Inside a survey drone's pod, a 3 mm deck with the electronics rests on two cross frames, of which this is the front one. Taking the centre line and the deck's underside as datum, the pod here is 121 mm wide outside and reaches 55 mm down, and it offers a flat ring that ends 9 mm inside the outer surface, while the deck has two slots of 14.4 x 3.4 mm centred 28 mm either side. Deck and electronics weigh at most 0.2 kg and see 10 g in a landing, cooling air and a bundle of three wires at 18 mm to the side and 30 mm down must pass through, damp gets in, and 60 are needed a year.

The load is small: 0.2 kg at 10 g is 20 N, shared with the other frame. What matters is a flat, square support that weighs little, so I cut it by laser from 3 mm plywood and varnish it against damp.

The outline follows the pod 4.8 mm inside its surface. That overlaps the ring by about 4 mm for glue and stays clear of the pod's wall, so print tolerance doesn't matter.

Two 14 mm tabs rise 3 mm through the deck's slots and end flush with its top. They place the deck and give it glue faces.

Two windows, 38 mm wide and about 34 mm high, let air and wires through. They leave a 6 mm post in the middle under the deck and a bar of 7.5 mm along the top. Their 11 mm corner radii avoid sharp notches where the plywood could split.

The part in CadQuery (millimetres):

```python
"""Main frame, drawn in the plane XY with Y up; the deck's underside lies at Y = 12, and the centre line at X = 0."""

import math
import cadquery as cq

UPPER, LOWER = 1, -1
POD_ROWS = [
    (-51, 2, 1, 4, 2, 2, 2.5), (-50, 6.5, -2, 7, 2, 2, 2.5), (-45, 14, -7, 13, 2.1, 2, 2.5), (-33, 23, -14, 20, 2.3, 2, 3),
    (-16, 34, -23, 28, 2.7, 2, 3), (0, 44, -29, 33, 3, 2, 4), (20, 53.5, -36, 38, 3.5, 2.2, 5), (42, 59.5, -41, 42, 4, 2.7, 6),
    (68, 61.5, -43.5, 45, 4.5, 3.3, 7), (120, 61.5, -43.5, 47, 4.4, 3.6, 8), (190, 61, -43.5, 46, 4.2, 3.6, 8), (240, 59, -41, 43.5, 4.2, 3.6, 9),
    (280, 55.5, -35, 41, 3.8, 3.5, 10), (315, 48, -26, 40, 3.8, 3.4, 12), (345, 37, -15, 39.5, 4, 3.5, 15), (372, 22, -3, 39, 4.2, 3.8, 17)]
PLY = 3
MAIN_FRAME_Y = 211
FRAME_INSET = 4.8
DECK_Z = 15
DECK_TAB_X = 28
DECK_TAB_W = 14


def pod_section(half, belly, crown, above, below, mid):
    """An outline of the pod in the plane XY: a superellipse over the widest line, and another under it."""
    edges = []
    for high, power in ((crown - mid, above), (belly - mid, below)):
        turns = [k * math.pi / 400 for k in range(401)]
        fine = [(half * math.copysign(abs(math.cos(t)) ** (2 / power), math.cos(t)) * (k != 200), mid + high * abs(math.sin(t)) ** (2 / power) * (0 < k < 400)) for k, t in enumerate(turns)]
        run = [0]
        for a, b in zip(fine, fine[1:]):
            run.append(run[-1] + math.dist(a, b))
        fine = [cq.Vector(*p) for p in fine]
        points = [fine[0]]
        for k in range(1, 16):
            s = run[-1] * k / 16
            i = sum(r <= s for r in run) - 1
            points.append(fine[i] + (fine[i + 1] - fine[i]) * ((s - run[i]) / (run[i + 1] - run[i])))
        points.append(fine[-1])
        ways = [cq.Vector(0, math.copysign(run[-1] / 16, way * high)) for way in (1, -1)]
        edges.append(cq.Edge.makeSpline(points, tangents=ways, parameters=list(range(17)), scale=False))
    return cq.Wire.assembleEdges(edges)


def pod_rows(wall=0.0, count=40):
    """Rows at steps that grow toward the tail, on curves through POD_ROWS that never overshoot, moved inward by wall."""
    pairs = list(zip(POD_ROWS, POD_ROWS[1:]))
    steps = [math.hypot(b[0] - a[0], b[1] - a[1]) for a, b in pairs]
    rates = [[(v - u) / h for u, v in zip(a, b)] for (a, b), h in zip(pairs, steps)]
    slopes = [rates[0], *([2 * p * q / (p + q) if p * q > 0 else 0 for p, q in zip(a, b)] for a, b in zip(rates, rates[1:])), rates[-1]]
    rows = []
    for i in range(count):
        share = i / (count - 1)
        s, k = sum(steps) * share * (1 + share) / 2, 0
        while k < len(steps) - 1 and s > steps[k]:
            s, k = s - steps[k], k + 1
        t, h = s / steps[k], steps[k]
        rows.append([(1 + 2 * t) * (1 - t) ** 2 * a + t * (1 - t) ** 2 * h * p + t * t * (3 - 2 * t) * b + t * t * (t - 1) * h * q for a, b, p, q in zip(*pairs[k], slopes[k], slopes[k + 1])])
    moved = []
    for i, row in enumerate(rows):
        before, after = rows[max(i - 1, 0)], rows[min(i + 1, count - 1)]
        leans = [math.atan2(way * (after[j] - before[j]), after[0] - before[0]) for j, way in ((1, 1), (2, -1), (3, 1))]
        back = max(math.sin(max(leans)), 0)
        side, under, over = (wall * (1 - back * math.sin(a)) / math.cos(a) for a in leans)
        moved.append((row[0] + wall * back, row[1] - side, row[2] + under, row[3] - over, *row[4:]))
    return moved


def pod_row(y, wall=0.0):
    rows = pod_rows(wall, 200)
    k = sum(row[0] <= y for row in rows)
    share = (y - rows[k - 1][0]) / (rows[k][0] - rows[k - 1][0])
    return [a + (b - a) * share for a, b in zip(rows[k - 1], rows[k])]


def pod_z(x, y, half=UPPER, wall=0.0):
    """Height of the pod's crown or belly over a place in plan."""
    _, wide, belly, crown, above, below, mid = pod_row(y, wall)
    end, power = (crown, above) if half == UPPER else (belly, below)
    return mid + (end - mid) * (1 - (abs(x) / wide) ** power) ** (1 / power)


def section_face(y, wall=0.0):
    """The pod's section at y, drawn in the plane XY."""
    return cq.Sketch().face(pod_section(*pod_row(y, wall)[1:]))


y = MAIN_FRAME_Y

top, keel = DECK_Z - PLY, pod_z(0, y, LOWER)
section = section_face(y, FRAME_INSET).push([(0, top + 50)]).rect(200, 100, mode="s").clean()

windows = (
    cq.Workplane("XY")
    .center(0, (top + keel + 6) / 2)
    .rarray(44, 1, 2, 1)
    .rect(38, top - keel - 21)
    .extrude(PLY)
    .edges("|Z")
    .fillet(11)
)

result = (
    cq.Workplane("XY")
    .placeSketch(section)
    .extrude(PLY)
    .center(0, top)
    .rarray(2 * DECK_TAB_X, 1, 2, 1)
    .rect(DECK_TAB_W, 2 * PLY)
    .extrude(PLY)
    .cut(windows)
)
```
